This is the floor of a caged underwater power unit, four a year; it carries the equipment, sheds water when hoisted and lets hoses down to a tool below. From its centre, x right and y back: a 219 mm column passes through; 20 mm plates on the diagonals pass it beyond 1,140; cage tubes of 48.3 mm have axes 975 out at the sides and 1,209 at the corners; 340 mm thruster ducts stand at x ±765. The 530 kg motor unit takes M16 bolts at x -480 and 140, y 240 and 620. M10 patterns: reservoir 290 × 290 at (-340, -380), water pump 230 × 200 at (0, -350), junction box 330 × 330 at (340, -380), cooler 130 × 290 at (-770, -365), compensators 170 apart along y at (875, -365) and (-875, 365), valve rack at x -620, -200, 240, 620 and y -760, -660, bottle at x -295, 255 and y 780, 840. A depth gauge takes M8 at x 390 and 450, y 820, and an earth strap M6 at (545, -260). Two 90 mm filter bowls are lowered through the deck at (55, -787) and (55, -633) to change their elements, and the junction box's drain plug is reached from below at (218, -502). Under the deck the diagonal plates run in to the column, and flat bars on edge are welded to it: 20 mm thick and 180 deep at x ±298 and ±343, 10 mm thick and 70 deep at x ±561, y ±561 and y ±705.

The cage tubes fix the outline: an octagon that ends at their inner sides, 2 × (975 − 24.15) = 1,902 mm across, so its edge can be welded to them. S355 plate welds to column and cage.

I choose 10 mm. An M10 thread then has its full diameter of engagement, and the equipment needs no nuts that nobody can reach. Only the heavy motor is bolted through, in 17.5 mm holes for M16.

One laser-cut sheet holds every position to the others, which a deck welded from strips would not. The column's hole is drawn 219.3 mm and the diagonal slots 20.4 mm wide, which is too tight: a rolled 219 mm tube may be 1%, or 2.2 mm, over size, and 20 mm plate about 1 mm too thick. Before the sheet is cut, the column and the four plates must be measured, and the hole and slots made 1 mm wider than the largest size found. The two thruster notches are 380 mm wide, 20 clear on each side of a duct.

Long slots fill the spaces between the bolt patterns. They drain the deck, save mass and give the hoses their ways down.

The part in FreeCAD (millimetres):

```python
"""Deck."""

import math

import FreeCAD as App
import Part
from FreeCAD import Vector

CLEAR = {3: 3.4, 4: 4.5, 5: 5.5, 6: 6.6, 8: 9, 10: 11, 12: 13.5, 16: 17.5, 20: 21}
PLATE_T = 20
CAGE = 975
CAGE_SIDE = 735
TUBE_D = 48.3
CORNER_R = (CAGE + CAGE_SIDE) / math.sqrt(2)
DECK_T = 10
COLUMN_D = 219
UPRIGHT_R = 1140
FOOT_X = 190
LIFTER_X = 765
MOTOR_AT = (240, 430, 2415)
MOTOR_FEET = [(x, y) for x in (-720, -100) for y in (-190, 190)]
RESERVOIR_AT = (-340, -380)
RESERVOIR_SCREWS = 290
JET_PUMP_AT, JET_PUMP_SCREWS = (0, -350), (230, 200)
COOLER_AT, COOLER_SCREWS = (-770, -365), (130, 290)
OIL_CANS_AT, OIL_CAN_SCREWS = [(875, -365), (-875, 365)], 170  # the junction box's compensator and the motor's
RACK_Y = -705
RACK_T = 10
RACK_SCREWS = (-620, -200, 240, 620)
FILTER_AT = (55, 2605)
RETURN_FILTER_AT = (55, 2660)
FILTER_AXIS, BOWL_WAY = 72, 100  # each bowl drops through rack foot and deck to clear its element
BOX_AT = (340, -380)
BOX_SCREWS = 330
BOX_DRAIN = (-122, -122)
DECK_EARTH = (545, -260)
BOTTLE_AT = (-230, 810, 2285)
BOTTLE_L = 420
BOTTLE_CAP_T = 25
BOTTLE_FOOT_SCREWS = (60, -72)
DEPTH_GAUGE_AT = (420, 820)


def flipped(corners):
    return [(-c[0], *c[1:]) for c in reversed(corners)]


def symmetric(half):
    return half + [c for c in flipped(half) if c[0]]


def grid(across, up):
    return [(x * across / 2, y * up / 2) for x in (-1, 1) for y in (-1, 1)]


def two(pitch):
    return [(-pitch / 2, 0), (pitch / 2, 0)]


def shifted(at, spots):
    return [(at[0] + x, at[1] + y) for x, y in spots]


def cut_out(d, *spots):
    return [Part.makeCylinder(d / 2, DECK_T + 2, Vector(x, y, -1)) for x, y in spots]


def slot(x, y, length, width, angle):
    r = width / 2
    c = length / 2 - r
    wire = Part.Wire([
        Part.LineSegment(Vector(-c, -r, -1), Vector(c, -r, -1)).toShape(),
        Part.Arc(Vector(c, -r, -1), Vector(c + r, 0, -1), Vector(c, r, -1)).toShape(),
        Part.LineSegment(Vector(c, r, -1), Vector(-c, r, -1)).toShape(),
        Part.Arc(Vector(-c, r, -1), Vector(-c - r, 0, -1), Vector(-c, -r, -1)).toShape(),
    ])
    solid = Part.Face(wire).extrude(Vector(0, 0, DECK_T + 2))
    solid.Placement = App.Placement(Vector(x, y, 0), App.Rotation(Vector(0, 0, 1), angle))
    return solid


TUBE_R = TUBE_D / 2
RACK_SPOTS = [(x, RACK_Y + y) for x in RACK_SCREWS for y in (-55, 45)]
BOTTLE_FEET = [BOTTLE_AT[0] - BOTTLE_CAP_T, BOTTLE_AT[0] + BOTTLE_L + BOTTLE_CAP_T]
BOTTLE_SPOTS = [(x + side * 40, BOTTLE_AT[1] + y) for x, side in zip(BOTTLE_FEET, (-1, 1)) for y in (-BOTTLE_FOOT_SCREWS[0] / 2, BOTTLE_FOOT_SCREWS[0] / 2)]
DECK_SPOTS = [*RACK_SPOTS, *BOTTLE_SPOTS, *shifted(RESERVOIR_AT, grid(RESERVOIR_SCREWS, RESERVOIR_SCREWS)), *shifted(JET_PUMP_AT, grid(*JET_PUMP_SCREWS)), *shifted(BOX_AT, grid(BOX_SCREWS, BOX_SCREWS))]
OIL_CAN_SPOTS = [(0, y) for y, _ in two(OIL_CAN_SCREWS)]
DECK_SPOTS += shifted(COOLER_AT, grid(*COOLER_SCREWS)) + [spot for at in OIL_CANS_AT for spot in shifted(at, OIL_CAN_SPOTS)]
BOWL_SPOTS = [(FILTER_AT[0], RACK_Y - RACK_T - FILTER_AXIS), (RETURN_FILTER_AT[0], RACK_Y + FILTER_AXIS)]
DEPTH_GAUGE_SPOTS = shifted(DEPTH_GAUGE_AT, [(-30, 0), (30, 0)])
DECK_SLOTS = [  # x, y, length, width, angle
    *[(x, y, 210, 50, 0) for x in (-560, -280, 0, 280, 560) for y in (-885, 900)],
    *[(x, -815, 210, 50, 0) for x in (-560, -280, 280, 560)],
    *[(x, y, 240, 90, 90) for x in (-770, -650, 650, 770) for y in (-365, 365)],
    *[(x, 430, 260, 100, 90) for x in (-290, -150, 0)],
    *[(x, 0, 220, 110, 90) for x in (-450, -205, 205, 450)],
    (0, -630, 320, 120, 0), (-340, -380, 220, 170, 0), (-180, 620, 420, 90, 0), (380, 620, 240, 90, 0),
]

edge, bevel, half = CAGE - TUBE_R, CORNER_R - TUBE_R, PLATE_T / 2 + 0.2
end = bevel * math.sqrt(2) - edge
corners = [Vector(x, y, 0) for x, y in symmetric([(end, -edge), (edge, -end), (edge, end), (end, edge)])]
deck = Part.Face(Part.makePolygon(corners + corners[:1])).extrude(Vector(0, 0, DECK_T))

notch = Part.makeBox(100, 2 * half, DECK_T + 2, Vector(UPRIGHT_R, -half, -1))
cuts = [notch.rotated(Vector(0, 0, 0), Vector(0, 0, 1), angle) for angle in (45, 135, 225, 315)]
cuts += [slot(side * (LIFTER_X + 100), 0, 200 + 2 * FOOT_X, 2 * FOOT_X, 0) for side in (1, -1)]
cuts += cut_out(COLUMN_D + 0.3, (0, 0))
cuts += [slot(*s) for s in DECK_SLOTS]
cuts += cut_out(10, *DECK_SPOTS)
cuts += cut_out(8, *DEPTH_GAUGE_SPOTS)
cuts += cut_out(6, DECK_EARTH)
cuts += cut_out(BOWL_WAY, BOWL_SPOTS[0])
cuts += cut_out(50, *shifted(BOX_AT, [BOX_DRAIN]))
cuts += cut_out(CLEAR[16], *shifted(MOTOR_AT, MOTOR_FEET))

result = deck.cut(cuts)
Part.show(result)
```
